A palletizing robot lifts cardboard boxes by vacuum. This is the soft layer between its suction plate and the box, and it wears, so it is replaced from time to time.

- Suction plate: flat underside, 450 × 250 mm, corners of 6 mm radius.
- Air valves: 18 in the underside, six along the length at 72 mm pitch and three across at 78 mm, centred on the plate. Each must serve a space of its own, so that one left open doesn't empty the others.
- Vacuum: 60 kPa.
- Heaviest box: 100 kg, covering the whole pad, moved at 2.5 m/s² upward and 5 m/s² sideways. Friction is 0.5. Hold it with a factor of 2.
- Box tops bulge by up to 5 mm.
- 60 a year with new robots, plus spares.

The load sets the open area. The box needs 100 × (9.81 + 2.5) + 500 / 0.5 = 2.23 kN, so the pad must hold about 4.5 kN.

Eighteen cells of 62 × 68 mm with 8 mm corners give 4,161 mm² each. At 60 kPa that is 250 N a cell and 4.49 kN in all, a factor of 2. The walls between cells are 10 mm thick both ways, and the rim is 14 mm at the ends and 13 mm along the sides.

Closed-cell EPDM foam seals on cardboard and lets no air through its walls. The full vacuum presses these walls with about 4,490 N / 37,600 mm² = 120 kPa. The foam gives a quarter at 90 kPa, so a 25 mm pad yields more than 6 mm and follows the bulge.

The pad has the plate's outline, is cut from sheet by water jet, and is glued on. A laser would char rubber foam this thick and leave soot on the faces that seal and take the glue.

The part in CadQuery (millimetres):

```python
"""Foam pad."""

import cadquery as cq

PAD_W, PAD_L, PAD_R = 450, 250, 6
FOAM_T = 25
CELL_PITCH, CELLS, CELL = (72, 78), (6, 3), (62, 68, 8)

cell = cq.Sketch().rect(CELL[0], CELL[1]).vertices().fillet(CELL[2]).reset()

pad = (
    cq.Workplane("XY")
    .rect(PAD_W, PAD_L)
    .extrude(FOAM_T)
    .edges("|Z")
    .fillet(PAD_R)
)

cells = cq.Workplane("XY").rarray(*CELL_PITCH, *CELLS).placeSketch(cell).extrude(FOAM_T)

result = pad.cut(cells)
```
